The cable of a toy robot's sensor head plugs in at the back, and this cap has to keep the socket there when a child pulls the cable with 30 N. All depths run forward from the socket's mouth: the socket is 11.8 x 15.3 mm, centred 0.5 mm above the head's axis, with a flange 1 mm larger all round at 1.4 to 2.6 mm; the head's hollow neck, 19.2 mm square, starts at 2.65 mm and ends at a 21.5 mm square shoulder at 17 mm. Inside the neck, ledges face forward at 11.95 mm, 16.7 mm apart, and its side walls are notched 5.4 mm wide down to 4 mm; outside, cheeks 13.6 mm high start at 4 mm on both sides and flare toward the shoulder, and a 7.8 mm wide beam runs below. Make 100,000 a year, to be fitted without tools.

A pull on the cable drives the socket's flange backward, so the cap puts a 1.35 mm wall behind it and passes that force to the neck. The flange sits between wall and neck with 0.1 mm of play.

Two hooks reach through the neck's notches and snap behind its ledges. Each is 5 mm wide and about 1 mm thick at its thinnest, so 30 N pulls them with 3 MPa. The ledges push on the barbs about 0.9 mm beside the hooks' middle, which adds 15 x 0.9 / (5 x 1² / 6) = 16 MPa of bending; the 19 MPa in all is about half of the 40 MPa at which ABS yields. Their catch faces are square and do not slip off under load. Going in, each bends by up to 0.6 mm over 8.1 mm, a strain of 1.5 x 1.15 x 0.6 / 8.1² = 1.6 %, which ABS takes for a joint that is closed once. The socket must be laid in the cap first, its flange against the wall, and both pushed on together: if it already sits in the neck, its flange leaves the hooks only 0.2 mm to bend inward where they need about 0.4 mm.

The outside is 22 mm square with rounded rear edges, close to the shoulder's size. Openings follow the cheeks and the beam below.

It is injection moulded, parted at the open end. Slides through the side openings form the hooks' barbs.

The model, in FreeCAD:

```python
"""Sensor cap. z runs forward along the head's axis and y up; the socket's mouth is at z = -19.5."""

import math
import FreeCAD as App
import Part
from FreeCAD import Vector

M = 8
DRAFT = 0.6
JACK_W = 11.8
JACK_LOW = 6.4
JACK_HIGH = 8.9
JACK_FLANGE_AT = (-2.6, -1.4)
EYE_W = 54
EYE_H = 22
EYE_REAR, EYE_CAP, EYE_NECK, EYE_CHEEK, EYE_FLARE = -19.5, -2.5, 19.2, (11.3, 6.8, -15.5), 4
CAP_EDGE = 1.2
CAP_HOOK_X, CAP_HOOK_W, CAP_CATCH, CAP_BARB = (7.05, 8.2), 5, -7.5, 0.6  # the two hooks that hold the cap against the cable's pull


def rect(x0, x1, y0, y1, z, radius=0.0):
    """A rectangular wire at the height z, with round corners."""
    if not radius:
        points = [Vector(x0, y0, z), Vector(x1, y0, z), Vector(x1, y1, z), Vector(x0, y1, z)]
        return Part.makePolygon(points + points[:1])
    corners = [(x1 - radius, y0 + radius, -90), (x1 - radius, y1 - radius, 0),
               (x0 + radius, y1 - radius, 90), (x0 + radius, y0 + radius, 180)]
    arcs = []
    for x, y, start in corners:
        angles = [math.radians(start + turn) for turn in (0, 45, 90)]
        arcs.append([Vector(x + radius * math.cos(a), y + radius * math.sin(a), z) for a in angles])
    edges = []
    for i, arc in enumerate(arcs):
        edges.append(Part.LineSegment(arcs[i - 1][2], arc[0]).toShape())
        edges.append(Part.Arc(*arc).toShape())
    return Part.Wire(edges)


def prism(x0, x1, y0, y1, start, end, radius=0.0):
    """Extrudes the rectangle from the height start, where it has its size, to end, narrowing by the draft."""
    inset = abs(end - start) * math.tan(math.radians(DRAFT))
    base = rect(x0, x1, y0, y1, start, radius)
    top = rect(x0 + inset, x1 - inset, y0 + inset, y1 - inset, end, radius - inset if radius else 0.0)
    return Part.makeLoft([base, top], True, True)


def plate(length, width, start, end, radius=0.0):
    return prism(-length / 2, length / 2, -width / 2, width / 2, start, end, radius)


def slab(x0, x1, y0, y1, start, end):
    return Part.makeBox(x1 - x0, y1 - y0, end - start, Vector(x0, y0, start))


EYE_JACK_Y = 0.5 - (JACK_HIGH - JACK_LOW) / 2
EYE_NECK_END = EYE_REAR - JACK_FLANGE_AT[0] + 0.05


def cheek_flare(play):
    """The side view of the slanted seam between the sensor's cheeks and its cap."""
    rise = EYE_H / 2 - 1.5 + play
    points = [(rise, EYE_CAP), (EYE_CHEEK[1] + play, EYE_CAP - EYE_FLARE), (-EYE_CHEEK[1] - play, EYE_CAP - EYE_FLARE), (-rise, EYE_CAP)]
    return Part.Face(Part.makePolygon([Vector(0, y, z) for y, z in points + points[:1]]))


def cap_room():
    """For the sensor's neck, its two cheeks and its beam."""
    neck = plate(EYE_NECK + 0.1, EYE_NECK + 0.1, EYE_CAP, EYE_REAR - JACK_FLANGE_AT[1] - 0.05, 1.3)
    cheeks = plate(EYE_H + 4, 2 * EYE_CHEEK[1] + 0.1, EYE_CAP, EYE_CHEEK[2] - 0.1)
    flare = cheek_flare(0.08).translated(Vector(-EYE_H / 2 - 2, 0, 0)).extrude(Vector(EYE_H + 4, 0, 0))
    beam = prism(-M / 2, M / 2, -EYE_H / 2 - 2, 0, EYE_CAP, EYE_NECK_END - 0.1)
    return neck.multiFuse([cheeks, flare, beam]).removeSplitter()


(inner, outer), root, tip = CAP_HOOK_X, EYE_CHEEK[2] - 0.1, CAP_CATCH + 2
side_view = [(inner, root), (outer, root), (outer - 0.08, CAP_CATCH), (outer + CAP_BARB, CAP_CATCH), (outer + CAP_BARB, CAP_CATCH + 0.3), (outer - 0.3, tip), (inner + 0.12, tip)]

cap = plate(EYE_H, EYE_H, EYE_CAP, EYE_REAR, 2.6)
cap = cap.makeFillet(CAP_EDGE, [e for e in cap.Edges if e.CenterOfMass.z < EYE_REAR + 0.01])
cap = cap.cut(cap_room())
cap = cap.cut(slab(-JACK_W / 2 - 0.1, JACK_W / 2 + 0.1, EYE_JACK_Y - JACK_LOW - 0.1, EYE_JACK_Y + JACK_HIGH + 0.1, EYE_REAR, EYE_CAP))

foot = slab(inner, EYE_NECK / 2 + 0.2, -CAP_HOOK_W / 2, CAP_HOOK_W / 2, EYE_REAR + 1, root)
profile = Part.Face(Part.makePolygon([Vector(x, -CAP_HOOK_W, z) for x, z in side_view + side_view[:1]]))
hook = profile.extrude(Vector(0, 2 * CAP_HOOK_W, 0))
hook = hook.common(plate(EYE_W, CAP_HOOK_W, root, tip))

hooks = [foot, hook]
hooks += [s.mirror(Vector(0, 0, 0), Vector(1, 0, 0)) for s in hooks]
result = cap.multiFuse(hooks).removeSplitter()
Part.show(result)
```
